- Rigid middle piece of a flexible shaft coupling; carries torque from one disc pack to the other. 11,750 N m at peak.
- Datum: shaft axis and mid-length. The packs' washers seat on end faces at ±85 mm.
- Angles run anticlockwise, seen from outside each end. All bolts lie on a 160 mm circle.
- At 45, 135, 225 and 315 degrees: bolts with 12.98 mm ground shanks, located with no more than 0.05 mm of play. Their nuts (22 mm over corners) seat 13.5 mm behind the end face.
- At 0, 90, 180 and 270 degrees: the other side's bolts pass through freely, with 23 mm collars, 27 mm washers and the same nuts behind. If a pack breaks, the collars must meet a wall within 4 mm.
- A 115 mm guard sleeve reaches 12 mm into each end and moves 0.2 mm sideways.
- Four 1/4 in screws pass each end on a 184 mm circle, at 14 degrees and every 90 from there.
- Outside limit 225 mm; keep it light, as the coupling is carried by hand.
- 400 a year.

A tube with two flanges gives the most torque for its weight and leaves room for the guard sleeves. With 127 mm outside and 118 mm inside, peak torque puts 115 MPa of shear in the wall. The bore clears the sleeve by 1.5 mm all round.

The flanges are 13.5 mm thick, as the nuts require. A 5 mm fillet joins them to the tube and ends at 68.5 mm radius, while the nut corners reach in to 69 mm, so the nuts sit flat. The 30 mm clearance holes leave 3.5 mm round the collars. They are cut 5 mm past the flange, through the fillet, so that the passing nuts find no step.

It is turned from heat-treated 42CrMo4 hollow bar, bored while the wall is thick and waisted afterwards, because a 4.5 mm wall would chatter under a boring tool. The 13 mm H7 holes are reamed in a jig centred on the rims, which keeps the piece running true. An oil film protects it.

CAD program (OpenSCAD, mm):

```openscad
// Spacer.

$fn = 96;

OUTSIDE_D = 200.2;
LENGTH = 254;
ADAPTER_T = 27;
GAP = 15;
FLANGE_T = 13.5;
EDGE = 0.5;
DEBURR = 0.3;
BOLTS = 8;
BOLT_CIRCLE = 160;
BOLT_STEP = 360 / BOLTS;
FITTED = BOLTS / 2;
FIT_D = 13;  // H7, for the bolt's shank; its thread passes freely
CLEAR_D = 30;
OUTER_CIRCLE = 184;
SHIP_ANGLE = 14;
SHIP_CLEAR_D = 7;
TUBE_D = 127;
TUBE_FILLET = 5;
TUBE_BORE = 118;
FACE_Z = LENGTH / 2;
ADAPTER_Z = FACE_Z - ADAPTER_T;
FLANGE_Z = ADAPTER_Z - GAP;
NUT_Z = FLANGE_Z - FLANGE_T;
eps = 0.01;

// Tube with a flange at each end, turned from its half section.
module body() {
    upper = concat(
        [
            [TUBE_BORE / 2, FLANGE_Z - EDGE],
            [TUBE_BORE / 2 + EDGE, FLANGE_Z],
            [OUTSIDE_D / 2 - EDGE, FLANGE_Z],
            [OUTSIDE_D / 2, FLANGE_Z - EDGE],
            [OUTSIDE_D / 2, NUT_Z + EDGE],
            [OUTSIDE_D / 2 - EDGE, NUT_Z]
        ],
        [for (a = [90 : 5 : 180])
            [TUBE_D / 2 + TUBE_FILLET * (1 + cos(a)),
             NUT_Z - TUBE_FILLET * (1 - sin(a))]]
    );
    lower = [for (i = [len(upper) - 1 : -1 : 0]) [upper[i].x, -upper[i].y]];
    rotate_extrude($fn = 360)
        polygon(concat(upper, lower));
}

// Places children evenly on a circle of diameter d.
module polar(d, count, start = 0) {
    for (i = [0 : count - 1])
        rotate([0, 0, start + i * 360 / count])
            translate([d / 2, 0, 0])
                children();
}

// Hole down from z = 0, deburred at its mouth.
module hole(d, depth) {
    translate([0, 0, -depth])
        cylinder(d = d, h = depth + eps);
    translate([0, 0, -DEBURR])
        cylinder(d1 = d, d2 = d + 2 * (DEBURR + eps), h = DEBURR + eps);
}

// Hole through the flange, deburred on both sides.
module flange_hole(d) {
    hole(d, FLANGE_T + eps);
    translate([0, 0, -FLANGE_T - eps])
        cylinder(d1 = d + 2 * (DEBURR + eps), d2 = d, h = DEBURR + eps);
}

difference() {
    body();
    for (flip = [0, 180])
        rotate([0, flip, 0])
            translate([0, 0, FLANGE_Z]) {
                polar(BOLT_CIRCLE, FITTED)
                    hole(CLEAR_D, FLANGE_T + TUBE_FILLET);
                polar(BOLT_CIRCLE, FITTED, BOLT_STEP)
                    flange_hole(FIT_D);
                polar(OUTER_CIRCLE, FITTED, SHIP_ANGLE)
                    flange_hole(SHIP_CLEAR_D);
            }
}
```
